A sheet metal console hangs between the two front posts of a cabinet. This part closes its left end and carries that end on the post.

Datum: the outside edge where the console's upright front meets its leaning face. Distances are to the rear, and up or down.

- The console's skin is 1.5 mm steel with 1.5 mm inside bend radii. Outside, its front drops 96 mm, and its slope rises at 57° to 155.5 mm up. Top and floor run back to 124 mm. The part fits inside this skin.
- A valve rail ends on the part's inner face, 18 to 32 mm back and 23 to 67 mm down.
- The post covers 112 to 142 mm back, nominally 1.5 mm outside the part, and may be 1 mm off. It has M6 threads 127 mm back, 58 mm down and 122 mm up. Slotted shims 18 mm across fill the gap.
- Load: half of an estimated 5 kg, centred some 80 mm ahead of the screws, and a hand push of 50 N to the rear on a knob, 45 mm down.
- Quantity: 60 a year.

Half the console weighs about 25 N. Its lever of 80 mm puts only 25 x 80 / 180 = 11 N fore or aft on each screw, and the push on a knob adds at most 50 N, so thin sheet is enough. I use 1.5 mm DC01, the thickness of the skin, so both heat alike when they are welded.

The plate is flat and laser-cut. Its outline follows the inside of the skin, with 1.5 mm corner radii to match the bends. It therefore locates itself in the skin for welding, and leaves no gaps at the corners.

At the rear it runs on to 138 mm, 14 mm past the skin. The screws are 127 mm back and their shims reach to 136 mm, so each shim bears on its full face.

The two screw holes are 7.5 mm for M6. This gives 0.75 mm of play each way to line the console up on posts that are not quite true, while the shims take up the error sideways. The cheek is powder coated with the welded console.

The model, in CadQuery:

```python
"""Console cheek."""

from math import radians, tan
import cadquery as cq

CABINET = 600
DECK_Z = 700
TUBE = 30
HALF = CABINET / 2
RAIL = HALF - TUBE / 2
POST_NUT_Z = (455, 635)
GAP = 1.5
POST_SCREW_HOLE = 7.5
CONSOLE_T = 1.5
CONSOLE_Y = -412
CHEEK_BACK = -274
CONSOLE_Z, KNEE_Z, CONSOLE_TOP, SLOPE = 417, 513, DECK_Z - TUBE - GAP, 57
BROW_Y = CONSOLE_Y + (CONSOLE_TOP - KNEE_Z) / tan(radians(SLOPE))


def console_line(back, inset=0):
    """Side view of the console about its knee, anticlockwise from the top."""
    top, bottom = CONSOLE_TOP - KNEE_Z - inset, CONSOLE_Z - KNEE_Z + inset
    brow = BROW_Y - CONSOLE_Y + inset * tan(radians(SLOPE / 2))
    knee = -inset * tan(radians(45 - SLOPE / 2))
    return [(back - CONSOLE_Y, top), (brow, top), (inset, knee), (inset, bottom), (back - CONSOLE_Y, bottom)]


cheek = (
    cq.Workplane("XY")
    .polyline(console_line(CHEEK_BACK, CONSOLE_T))
    .close()
    .extrude(CONSOLE_T)
    .edges("|Z")
    .fillet(CONSOLE_T)
    .faces(">Z")
    .workplane(origin=(0, 0, 0))
    .pushPoints([(-RAIL - CONSOLE_Y, z - KNEE_Z) for z in POST_NUT_Z])
    .hole(POST_SCREW_HOLE)
)

result = cheek
```
